We need a short journal for the universal joints of a motion platform, twelve to a machine.

Measure from the joint's centre, along the journal's axis. A 14 mm pin crosses there, and the journal's inner end rests on it, 7 mm out. The joint's block holds the journal in a 13.98 mm bore up to its face at 20.9 mm, with a 0.5 mm lead-in. From 22.55 to 36.55 mm a needle bearing for a 14 mm shaft runs directly on it, and it may not stick out further.

An M5 countersunk screw, with a head of 11.2 mm, runs along the axis and draws this journal toward a threaded one on the far side. The head must not stand proud.

Up to 6 kN acts across the journal at the bearing. It is put in last, from outside, when the fork is already around the block.

Because it goes in last, the journal has to pass through the needle bearing and then seat in the block, so it is one plain diameter without a shoulder. At 13.995 mm it is a light press in the bore and a proper track for the needles.

It is 29.5 mm long, from the crossing pin to just inside the bearing's outer end. Only about 13 mm of that is gripped by the block, which is why the tie screw is needed as well. The screw gets a 5.5 mm hole, with a countersink to 11.2 mm that takes its whole head.

The hole costs little strength. With 6 kN acting 9.15 mm from the grip, the bored section sees about 209 MPa. The countersink lies at the free end, where there is hardly any bending.

I turn it from 16MnCr5, then case-harden and grind the journal: hard for the needles, tough inside.

The model, in build123d:

```python
"""Trunnion. It takes the tie screw's head; z = 0 bears on the cross pin."""

import math
from build123d import *

LEAD_IN = 0.5  # outside chamfer on both ends
TRUNNION_D = 13.995
TRUNNION_L = 29.5
TIE_HOLE = 5.5
TIE_SINK_D = 11.2


def outline(corners, plane=Plane.XY):
    """A face through corners (u, v) or (u, v, radius)."""
    points = [Vector(*corner[:2]) for corner in corners]
    ends, edges = [], []
    for k, corner in enumerate(corners):
        back, on = ((points[j % len(points)] - points[k]).normalized() for j in (k - 1, k + 1))
        radius, half = (corner[2] if len(corner) > 2 else 0), math.radians(back.get_angle(on)) / 2
        ends.append([points[k] + way * (radius / math.tan(half)) for way in (back, on)])
        if radius:
            crown = points[k] + (back + on).normalized() * (radius / math.sin(half) - radius)
            edges.append(Edge.make_three_point_arc(ends[k][0], crown, ends[k][1]))
    edges += [Edge.make_line(a[1], b[0]) for a, b in zip(ends, ends[1:] + ends[:1]) if (a[1] - b[0]).length > 1e-6]
    return Face(Wire.combine(edges)[0]).moved(plane.location)


def turned(outside, inside=None):
    """The half section of a round piece; both lists are (diameter, z) from its lower end up."""
    inside = inside or [(0, outside[0][1]), (0, outside[-1][1])]
    return outline([(d / 2, z) for d, z in outside + inside[::-1]], Plane.XZ)


def step(d, low, high, lead=(0, 0)):
    """One diameter of a turned piece, with a chamfer at either end (negative in a bore)."""
    start = [(d - 2 * lead[0], low), (d, low + abs(lead[0]))] if lead[0] else [(d, low)]
    end = [(d, high - abs(lead[1])), (d - 2 * lead[1], high)] if lead[1] else [(d, high)]
    return start + end


TRUNNION_OUTSIDE = step(TRUNNION_D, 0, TRUNNION_L, (LEAD_IN, LEAD_IN))
outside = TRUNNION_OUTSIDE
inside = step(TIE_HOLE, 0, TRUNNION_L, (0, (TIE_HOLE - TIE_SINK_D) / 2))

with BuildPart() as part:
    revolve(turned(outside, inside), Axis.Z)

result = part.part
```
